- Closes the dust bin of a vacuum robot. The user also lifts the full bin out by it, and opens it without tools.
- Origin: robot's axis, at the bin's rim; x to the robot's left, y forward.
- Bin, outside: 150.6 wide, straight rear side at y = 50.3, front arc R151, corners R3, walls 1.5.
- Bin's sides: recesses 10.8 long at y = 93 and 120, 1.6 deep at the rim and 1.7 at a ledge 11 below it. Under the ledge the recess is 2.5 deep. Round each recess the wall is thickened inward, at the rim to 4.4 from the outside over a length of 14.8.
- A foam seal on the rim is squeezed to 1.
- The robot's cover lies 3 above the rim.
- Filter: x −73 to −9, y 53 to 83, its top 1 below the rim.
- Suction: 3,000 Pa.
- 200,000 a year.

Suction is the load: 0.0142 m² × 3,000 Pa presses the lid in with 43 N. There is only 3 mm of height above the rim, and the seal takes 1. The plate is therefore 1.8 mm thick, and three ribs 6 mm deep underneath give the stiffness. The rib on the filter's side starts at y = 88, ahead of the filter.

ABS suits the snap hooks. There are four, each 12 mm long, 10 mm wide at the root and 8 mm at the catch, and they catch under the ledges by 0.6 mm. At the rim the recesses are 0.1 mm shallower, and the catches' crests, which ride over it, lie 12.9 mm below the plate, so snapping on strains the hooks' roots by 1.5 × 1.25 × 0.7 / 12.9² = 0.8 %. A slot in the plate over each hook lets the mould form the catch with a straight pull.

With square faces on the catches the lid would miss the opening without tools: no pull frees them, and their tips lie flush in the recesses, where at best a long fingernail gets behind them. The faces therefore slope from the ledge's edge, at 35° to the hook's length. A hook takes at most 4 N to bend out by 0.6 mm, so with a friction of 0.5, usual for ABS, a push up beside it frees it at 4 × (0.5 + 0.7) / (1 − 0.5 × 0.7) = 7.4 N or less.

That push must come at the lid's sides. A pull of 30 N at the middle, 15 N for each side, bows the plate: over the 42 mm from finger well to hook, with 2,300 MPa and 49 mm⁴, it tilts by 15 × 42² / (2 × 2,300 × 49) = 0.12. This swings the catches inward by 12 × 0.12 = 1.4 mm, and they only grip harder. Along the hooks the plate therefore stands 0.6 mm proud of the bin, in the 1 mm that the robot leaves beside it. Once the bin is out, the thumbs push up these edges and free the hooks one by one. The first samples must show that a full bin still hangs on the lid safely, and that the seal doesn't push it up.

Two finger wells, 9 mm deep, leave a 24 mm bridge to pinch and lift. A low lip inside the walls centres the lid.

The part in CadQuery (millimetres):

```python
"""Bin lid, drawn upside down: z points to the floor, and the bin's rim is at z = 23."""

import cadquery as cq

SIDES = (-1, 1)  # right, left
DRAFT = 0.6
THIN_FILLET = 0.8
SHUT_OFF = 6  # the lean of an edge along which a mould's parting climbs
BODY_R = 175
DECK = 20
WELL_HALF = 76.3
WELL_REAR = 49.3
WELL_R = 152
BIN_TOP = 22
BIN_WALL = 1.5
BIN_GAP = 1
BIN_HOOK_Y = (93, 120)
BIN_LEDGE_Z = 34


def block(x0, x1, y0, y1, z0, z1, draft=0):
    """A block that narrows upwards by the draft."""
    return (
        cq.Workplane("XY", origin=((x0 + x1) / 2, (y0 + y1) / 2, z0))
        .rect(abs(x1 - x0), abs(y1 - y0))
        .extrude(z1 - z0, taper=draft)
    )


def finger_well(length, width, r, x, z0, z1, end):
    """A rounded oblong with a draft of 8 degrees; end is the radius of its far edge."""
    outline = cq.Sketch().rect(length, width).vertices().fillet(r)
    return (
        cq.Workplane("XY", origin=(x, 108, z0))
        .placeSketch(outline)
        .extrude(z1 - z0, taper=8)
        .faces(">Z")
        .edges()
        .fillet(end)
    )


def well(grow, z0, z1):
    """The bin well's outline from above, as a plate."""
    return (
        cq.Workplane("XY", origin=(0, 0, z0))
        .circle(WELL_R + grow)
        .extrude(z1 - z0)
        .intersect(block(-WELL_HALF - grow, WELL_HALF + grow, WELL_REAR - grow, BODY_R, z0, z1))
        .edges("|Z")
        .fillet(4 + grow)
    )


side, mouth, catch = WELL_HALF - BIN_GAP, -BIN_GAP - BIN_WALL - 0.2, BIN_LEDGE_Z + 0.02
# The catch's face slopes at 35 degrees to the hook's length, and passes the ledge's edge at the height of catch
hook = [(1.3, BIN_TOP - 1), (0.05, BIN_TOP - 1), (0.2, catch + 2.9), (1.3, catch + 2.9), (2.3, catch + 1.1), (2.3, catch + 0.86), (1.45, catch - 0.36)]

lid = well(-BIN_GAP, DECK + 0.2, BIN_TOP)
for x in (-22, 22):  # finger wells
    lid = lid.union(finger_well(23, 35, 10, x, BIN_TOP, BIN_TOP + 9, THIN_FILLET + BIN_WALL))
    lid = lid.cut(finger_well(20, 32, 8.5, x, DECK + 0.2, BIN_TOP + 7.4, THIN_FILLET))

# Ribs against the suction
for x, y0, y1 in ((0, 56, 146), (50, 56, 135), (-50, 88, 135)):
    lid = lid.union(block(x - 0.75, x + 0.75, y0, y1, BIN_TOP, BIN_TOP + 6, DRAFT))

# The roots of the finger wells and ribs
lid = lid.edges(
    cq.selectors.BoxSelector((-60, 52, BIN_TOP - 0.1), (60, 148, BIN_TOP + 0.1), boundingbox=True)
).fillet(THIN_FILLET)

# The rim, with notches where the lid's hooks pass it
rim = well(mouth, BIN_TOP, BIN_TOP + 1.9).cut(well(mouth - 1.2, BIN_TOP, BIN_TOP + 1.9))
for s in SIDES:
    for y in BIN_HOOK_Y:
        rim = rim.cut(block(s * side - 6, s * side + 6, y - 8.1, y + 8.1, BIN_TOP, BIN_TOP + 1.9))
lid = lid.union(rim)

# Edges that stand proud of the bin, for the thumbs
for s in SIDES:
    lid = lid.union(block(s * (side - 1), s * (side + 0.6), BIN_HOOK_Y[0] - 8, BIN_HOOK_Y[1] + 8, DECK + 0.2, BIN_TOP))

for s in SIDES:
    for y in BIN_HOOK_Y:
        catcher = (
            cq.Workplane("XZ", origin=(0, y, 0))
            .polyline([(s * (side - u), z) for u, z in hook])
            .close()
            .extrude(5, both=True)
            .intersect(block(s * side - 4.5, s * side + 4.5, y - 4.95, y + 4.95, BIN_TOP - 1, catch + 3, SHUT_OFF - 2))
        )
        lid = lid.union(catcher)
        lid = lid.cut(block(s * (side - 3), s * (side - 1.29), y - 5.1, y + 5.1, DECK + 0.2, BIN_TOP))

result = lid
```
